This is the body of a small ball screw slide, 226 mm long, fixed to a flat frame by M5 screws from below or by side clamps; 300 are needed a year. Heights are from its underside: screw axis 32.5, underside of a guide rail (24 wide, 218 long, its middle 114 from the drive end, six M4 screws at 40 pitch) 6.5. A moving block fills ±31 mm from 18 to 35.5 high, and its 37.4 mm neck rises through the top; the carriage's ears pass at 47.5. End blocks take M4 screws at ±31.5, 5.5 and 41 high, and 3 mm pins at ±24, 4.5 high, and pull with up to 1.9 kN. Outside switches on M3 square nuts must sense magnets at ±31, 25 high, anywhere along the length. A grease gun enters at the back, 85 mm from the drive end, at axis height. Magnet strips, 3.2 x 1.6, lie in the top at ±23.5. Width may reach 85 mm, indoors and dry.

Almost every feature runs the full length, so I extrude the section in 6063-T6 and mill only what needs accuracy. It is 76.2 wide and 46.5 high, 1 mm under the ears. The lips leave 40.6 mm, so the neck has 1.6 mm each side.

Walls are 3.5 mm, thickened to 6 behind the clamp groove and the T-slot. The slot's bottom is then 3.4 mm from the magnets, and the outer face, where the switches sit, 7.1 mm; the switches must sense across that. Corner ribs under the lips give the upper end screws their metal; with the pull at axis height, these two carry 1,900 × 27 / 35.5 / 2 = 720 N each.

The floor is 9 mm, which gives an M5 thread 1.8 diameters. The underside is extruded 0.5 proud and milled flat. The rail seat is cut 2.5 deep and 24.2 wide, so the rail lies against one shoulder and all the play is at the other. Two 4 mm holes in line with it let the frame locate the travel. A 6 mm hole admits the grease gun.

CAD program (CadQuery, mm):

```python
"""Base."""

import cadquery as cq

M2, M2_5, M3, M4, M5 = 2, 2.5, 3, 4, 5
PITCH = {M2: 0.4, M2_5: 0.45, M3: 0.5, M4: 0.7, M5: 0.8, 8: 1, 20: 1}
MOUTH = 0.3  # lead-in of holes, bores and shaft ends
POINT = 0.18  # height of a 140 degree drill point, over its diameter
DOWEL_D = 3
DOWEL_DEPTH = 5.5
REAM_STOCK = 0.2
DOWEL_TIGHT = DOWEL_D - 0.02
BASE_L, BASE_W, OPENING, CORNER = 226, 76.2, 40.6, 1
BASE_H = 46.5
FLOOR, WALL, RIB_T, LIP_T, DIE_R = 9, 3.5, 6, 4, 0.4  # the wall is RIB_T thick behind its groove and its T-slot
SKIM = 0.5  # the underside is extruded proud and milled flat
BOSS_Y, BOSS_H = 27.5, 10  # corner ribs that take the upper end screws
RELIEF_Y, RELIEF_W, RELIEF_H = 17.5, 6, 4.5  # reliefs in the underside
CLAMP_Z, CLAMP_W, CLAMP_DEPTH, CLAMP_RIB_Z = 12, 4, 3, 16.5  # grooves for toe clamps
TEE_Z, TEE_NECK, TEE_LIP, TEE_W, TEE_DEPTH, TEE_RIB_W = 25, 3.4, 1.5, 5.9, 3.7, 10  # T-slots for DIN 562 M3 nuts of limit switches
STRIP_Y, STRIP_W, STRIP_T, STRIP_PLAY = 23.5, 3.2, 1.6, 0.3  # magnet strips that hold down the optional cover band
SEAT_Z, SEAT_PLAY = 6.5, 0.2  # seat of the rail, 2.5 deep; the rail lies against the rear shoulder, and the play is in front
END_SCREWS = [(side * 31.5, z) for side in (1, -1) for z in (5.5, 41)]
END_DOWELS = [(side * 24, 4.5) for side in (1, -1)]  # carry each end block until it is set by the nut and screwed tight
END_THREAD = 12.5
MOUNT_PITCH, MOUNT_Y, DATUM_D = 75, 28, 4  # mounting face: six M5, and two H7 holes for ISO 2338 pins in line with the rail
MOUNT_HOLES = [(BASE_L / 2 + k * MOUNT_PITCH, side * MOUNT_Y) for side in (1, -1) for k in (-1, 0, 1)]
DATUM_HOLES = [(BASE_L / 2 + k * MOUNT_PITCH, 0) for k in (-1, 1)]
NOZZLE_HOLE = 6  # lets a grease gun through the back wall
RAIL_X = 114
RAIL_W = 24
RAIL_PITCH = 40
RAIL_HOLES = 6
RAIL_SCREWS = [RAIL_X + (k - (RAIL_HOLES - 1) / 2) * RAIL_PITCH for k in range(RAIL_HOLES)]
AXIS_Z = 32.5  # height of the screw
NUT_L = 23
PILOT_L = 3
NOSE_RELIEF_W = 2
NUT_X = 58  # where the nut's free end stands
BLOCK_X = NUT_X + NUT_L
GREASE_X = PILOT_L + NOSE_RELIEF_W / 2


def turned(profile):
    """The solid that a profile of (radius, z) gives about Z."""
    return cq.Workplane("XZ").polyline(profile).close().revolve(360, (0, 0, 0), (0, 1, 0))


def finished_hole(d, depth, drill, drill_depth, mouth):
    """A hole into -Z, finished to d as far as depth, with its lead-in and the drill's point below."""
    return turned([(0, 0), (d / 2 + mouth, 0), (d / 2, -mouth), (d / 2, -depth), (drill / 2, -depth),
                   (drill / 2, -drill_depth), (0, -drill_depth - POINT * drill)])


def tapped_hole(d, depth, mouth=MOUTH):
    return finished_hole(d, depth, d - PITCH[d], depth + 3 * PITCH[d], mouth)


def dowel_hole(d):
    return finished_hole(d, DOWEL_DEPTH, DOWEL_D - REAM_STOCK, DOWEL_DEPTH + 1, MOUTH)


def drilled(d, depth):
    return turned([(0, 0), (d / 2, 0), (d / 2, -depth), (0, -depth - POINT * d)])


def holes(body, tool, points, normal):
    """Takes the tool out of the body at each point of a face that looks along normal."""
    for point in points:
        plane = cq.Plane(origin=point, normal=normal)
        body = body.cut(cq.Workplane(obj=tool.val().moved(plane.location)))
    return body


def base_section():
    """The extruded section, across the slide and up."""
    side, wall, rib, lip, groove = BASE_W / 2, BASE_W / 2 - WALL, BASE_W / 2 - RIB_T, OPENING / 2, (STRIP_W + STRIP_PLAY) / 2
    half = [(RELIEF_Y - RELIEF_W / 2, -SKIM), (RELIEF_Y - RELIEF_W / 2, RELIEF_H), (RELIEF_Y + RELIEF_W / 2, RELIEF_H), (RELIEF_Y + RELIEF_W / 2, -SKIM), (side, -SKIM),
            (side, CLAMP_Z - CLAMP_W / 2), (side - CLAMP_DEPTH, CLAMP_Z - CLAMP_W / 2), (side - CLAMP_DEPTH, CLAMP_Z + CLAMP_W / 2), (side, CLAMP_Z + CLAMP_W / 2),
            (side, TEE_Z - TEE_NECK / 2), (side - TEE_LIP, TEE_Z - TEE_NECK / 2), (side - TEE_LIP, TEE_Z - TEE_W / 2), (side - TEE_DEPTH, TEE_Z - TEE_W / 2),
            (side - TEE_DEPTH, TEE_Z + TEE_W / 2), (side - TEE_LIP, TEE_Z + TEE_W / 2), (side - TEE_LIP, TEE_Z + TEE_NECK / 2), (side, TEE_Z + TEE_NECK / 2), (side, BASE_H),
            (STRIP_Y + groove, BASE_H), (STRIP_Y + groove, BASE_H - STRIP_T), (STRIP_Y - groove, BASE_H - STRIP_T), (STRIP_Y - groove, BASE_H), (lip, BASE_H),
            (lip, BASE_H - LIP_T), (BOSS_Y, BASE_H - LIP_T), (BOSS_Y, BASE_H - BOSS_H), (wall, BASE_H - BOSS_H),
            (wall, TEE_Z + TEE_RIB_W / 2), (rib, TEE_Z + TEE_RIB_W / 2), (rib, TEE_Z - TEE_RIB_W / 2), (wall, TEE_Z - TEE_RIB_W / 2),
            (wall, CLAMP_RIB_Z), (rib, CLAMP_RIB_Z), (rib, FLOOR)]
    outline = half + [(-y, z) for y, z in reversed(half)]
    corners = "(>X or <X) and (>Y or <Y)"
    return (
        cq.Sketch()
        .polygon(outline + outline[:1])
        .vertices(f"not ({corners})").fillet(DIE_R)
        .reset()
        .vertices(corners).fillet(CORNER)
        .reset()
    )


part = cq.Workplane("YZ").placeSketch(base_section()).extrude(BASE_L)
part = part.cut(cq.Workplane("XY", origin=(0, 0, -SKIM)).box(BASE_L, BASE_W, SKIM, centered=(False, True, False)))
part = part.cut(
    cq.Workplane("XY", origin=(0, -SEAT_PLAY / 2, SEAT_Z))
    .box(BASE_L, RAIL_W + SEAT_PLAY, FLOOR, centered=(False, True, False))
)
part = (
    part.copyWorkplane(cq.Workplane("XY", origin=(0, 0, SEAT_Z)))
    .pushPoints([(x, 0) for x in RAIL_SCREWS])
    .hole(M4)
)
part = holes(part, tapped_hole(M5, FLOOR + 1), [(x, y, 0) for x, y in MOUNT_HOLES], (0, 0, -1))
part = holes(part, finished_hole(DATUM_D, FLOOR, DATUM_D - REAM_STOCK, FLOOR + 1, MOUTH), [(x, y, 0) for x, y in DATUM_HOLES], (0, 0, -1))
for x, way in ((0, -1), (BASE_L, 1)):
    part = holes(part, tapped_hole(M4, END_THREAD), [(x, y, z) for y, z in END_SCREWS], (way, 0, 0))
    part = holes(part, dowel_hole(DOWEL_TIGHT), [(x, y, z) for y, z in END_DOWELS], (way, 0, 0))
part = holes(part, drilled(NOZZLE_HOLE, RIB_T + 1), [(BLOCK_X + GREASE_X, BASE_W / 2, AXIS_Z)], (0, 1, 0))

result = part
```
